Please design the cover that closes a gripper's air cylinder and bolts to the robot. Heights run from the robot face, angles from +X, in mm.

The housing joins at z 17.5, with 64 outside diameter and a 45 H7 bore. Six M3 threads lie on a 55 circle from 0°. A 3 mm pin at radius 28, 135°, reaches down to z 13.5. Robot fixings are M6, or M5 passing through, on a 56 circle at 30/150/270°; 4 mm pins sit on it at 45/135°.

The piston lands at z 22.5 with up to 1,211 N. Its 33 mm cup hangs to z 2.5. Air passages come down at radius 26.8: the one at 254° feeds the space under the piston, the one at 286° only continues to the robot plate. Keep the 13 mm wide channels at radius 32, 90/210/330°, and the 4.2 mm slots at radius 29.3, 15/165°, running through.

Pressure is 6.5 bar, in coolant mist. Quantity: 600 a year.

This part is a lid, a piston stop and the robot flange in one, so it is turned from 7075-T6 bar, milled and drilled from both ends, and hard anodised.

A spigot 5 mm high centres it in the bore and carries an O-ring groove. Its rim is the piston's stop: 1,211 N on about 315 mm² is under 4 MPa. The pin sits in a radial slot, so it sets the angle without fighting the spigot.

The cavity is 35 mm wide round the 33 mm cup and widens to 39.4 mm above. Its floor is 2.2 mm thick, 0.3 mm below the cup. As a clamped disc at 6.5 bar it sees about 0.75 × 0.65 × (17.5 / 2.2)² = 31 MPa.

A cone in the cavity wall lets the slanted air hole start square to the surface. Both passages end in M3 threads at the robot face, to be used or plugged. The M6 core holes go right through and pass the M5 bolts.

The part in CadQuery (millimetres):

```python
"""Bottom cover."""

import cadquery as cq
from math import cos, radians, sin

ARMS = (90, 210, 330)
SIDES = (30, 150, 270)
FRONT = SIDES[2]
TAP_DRILL = {2: 1.6, 2.5: 2.05, 3: 2.5, 4: 3.3, 5: 4.2, 6: 5.1}
CLEARANCE = {2: 2.2, 2.5: 2.9, 3: 3.4, 4: 4.3, 5: 5.3, 6: 6.6}
LEAD_IN = 0.3
BODY_D, JOINT_Z, BASE_CHAMFER = 64, 17.5, 0.5
FLUTE_FLAT, FLUTE_R = 30, 6.5
SENSOR_R = 32
BOLT_CIRCLE, BOLT_THREAD = 56, 12  # robot side: M5 bolts from above, or M6 from the base
BASE_DOWELS, BASE_DOWEL_D, BASE_DOWEL_DEPTH = (45, 135), 4, 6  # 4 H7 for ISO 8734 pins, on the bolt circle
C_SLOTS = (15, 165)
C_SLOT_R = 29.3
C_SLOT_D = 4.2
C_SLOT_MOUTH = 3
COVER_SCREWS, COVER_SCREW_R = range(0, 360, 60), 27.5
COVER_SCREW_SEAT = 7.5
COVER_SCREW_BORE = 6
DOWEL_ANGLE = BASE_DOWELS[1]
DOWEL_DEPTH = 4.5
DOWEL_SLOT_L, DOWEL_SLOT_W = 3.8, 3.04  # the spigot centres the cover; the dowel, in a radial slot, only clocks it
BORE = 45
SPIGOT_H, SPIGOT_PLAY = 5, 0.04
COVER_GROOVE_D, COVER_GROOVE_W, COVER_LAND = 42.2, 2.4, 1.2
CAVITY_MOUTH, CAVITY_D, CAVITY_CONE_Z, CAVITY_FLOOR = 39.4, 35, 17, 2.2
CONE_H = (CAVITY_MOUTH - CAVITY_D) / 2
PORT_A = FRONT - 16
PORT_B = FRONT + 16
PASSAGE_R, PASSAGE_D = 26.8, 2.5
TRANSFER_D, TRANSFER_DEPTH = 5.1, 0.8
BASE_PORT_THREAD = 5.5  # M3
RIM_Z = JOINT_Z + SPIGOT_H


def polar(angle, r, z=0):
    """The point r from the axis at that angle."""
    a = radians(angle)
    return (r * cos(a), r * sin(a), z)


CROSS_START = polar(PORT_A, CAVITY_MOUTH / 2 - CONE_H / 2, CAVITY_CONE_Z - CONE_H / 2)
CROSS_WAY = polar(PORT_A, 1, -1)
CROSS_DEPTH = (PASSAGE_R - CAVITY_MOUTH / 2 + CONE_H / 2) / cos(radians(45))


def holes(angles, r, d, depth, taper=0):
    """Cutters for holes from the base, at those angles and r from the axis."""
    points = [polar(angle, r) for angle in angles]
    return cq.Workplane("XY").pushPoints(points).circle(d / 2).extrude(depth, taper=taper)


def flutes():
    """The flats and flutes under the arms, which run through cover and housing."""
    flats = (
        cq.Workplane("XY")
        .polarArray(FLUTE_FLAT, ARMS[0], 360, len(ARMS))
        .rect(BODY_D / 2 - FLUTE_FLAT + 1, BODY_D / 2, centered=(False, True))
        .extrude(JOINT_Z)
    )
    return flats.union(holes(ARMS, SENSOR_R, 2 * FLUTE_R, JOINT_Z))


def c_slots():
    mouths = (
        cq.Workplane("XY")
        .polarArray(C_SLOT_R, C_SLOTS[0], C_SLOTS[1] - C_SLOTS[0], len(C_SLOTS))
        .rect(C_SLOT_D, C_SLOT_MOUTH, centered=(False, True))
        .extrude(JOINT_Z)
    )
    return mouths.union(holes(C_SLOTS, C_SLOT_R, C_SLOT_D, JOINT_Z))


r, spigot = BODY_D / 2, (BORE - SPIGOT_PLAY) / 2
groove = JOINT_Z + COVER_LAND
cover = (
    cq.Workplane("XZ")
    .polyline([
        (0, 0), (r - BASE_CHAMFER, 0), (r, BASE_CHAMFER), (r, JOINT_Z - LEAD_IN), (r - LEAD_IN, JOINT_Z), (spigot, JOINT_Z),
        (spigot, groove), (COVER_GROOVE_D / 2, groove), (COVER_GROOVE_D / 2, groove + COVER_GROOVE_W), (spigot, groove + COVER_GROOVE_W),
        (spigot, RIM_Z - LEAD_IN), (spigot - LEAD_IN, RIM_Z), (CAVITY_MOUTH / 2, RIM_Z), (CAVITY_MOUTH / 2, CAVITY_CONE_Z),
        (CAVITY_D / 2, CAVITY_CONE_Z - CONE_H), (CAVITY_D / 2, CAVITY_FLOOR), (0, CAVITY_FLOOR),
    ])
    .close()
    .revolve(360, (0, 0), (0, 1))
    .cut(flutes())
    .cut(c_slots())
)

# Robot side
dowel_slot = (
    cq.Workplane("XY", origin=polar(DOWEL_ANGLE, BOLT_CIRCLE / 2, JOINT_Z))
    .slot2D(DOWEL_SLOT_L, DOWEL_SLOT_W, DOWEL_ANGLE)
    .extrude(-DOWEL_DEPTH)
)
cover = (
    cover
    .cut(holes(SIDES, BOLT_CIRCLE / 2, 6, BOLT_THREAD))
    .cut(holes(SIDES, BOLT_CIRCLE / 2, TAP_DRILL[6], JOINT_Z))
    .cut(holes(BASE_DOWELS, BOLT_CIRCLE / 2, BASE_DOWEL_D, BASE_DOWEL_DEPTH))
    .cut(holes(BASE_DOWELS, BOLT_CIRCLE / 2, BASE_DOWEL_D + 2 * LEAD_IN, LEAD_IN, taper=45))
    .cut(holes(COVER_SCREWS, COVER_SCREW_R, COVER_SCREW_BORE, COVER_SCREW_SEAT))
    .cut(holes(COVER_SCREWS, COVER_SCREW_R, CLEARANCE[3], JOINT_Z))
    .cut(dowel_slot)
)

# Both passages end in base ports; a slanted hole leads from A to the room under the piston
ports = (PORT_A, PORT_B)
transfers = (
    cq.Workplane("XY", origin=(0, 0, JOINT_Z))
    .pushPoints([polar(angle, PASSAGE_R) for angle in ports])
    .circle(TRANSFER_D / 2)
    .extrude(-TRANSFER_DEPTH)
)
cross = (
    cq.Workplane(cq.Plane(origin=CROSS_START, normal=CROSS_WAY))
    .workplane(offset=-1)
    .circle(PASSAGE_D / 2)
    .extrude(CROSS_DEPTH + 1)
)
cover = (
    cover
    .cut(holes(ports, PASSAGE_R, 3, BASE_PORT_THREAD))
    .cut(holes(ports, PASSAGE_R, TAP_DRILL[3], JOINT_Z))
    .cut(transfers)
    .cut(cross)
)

result = cover
```
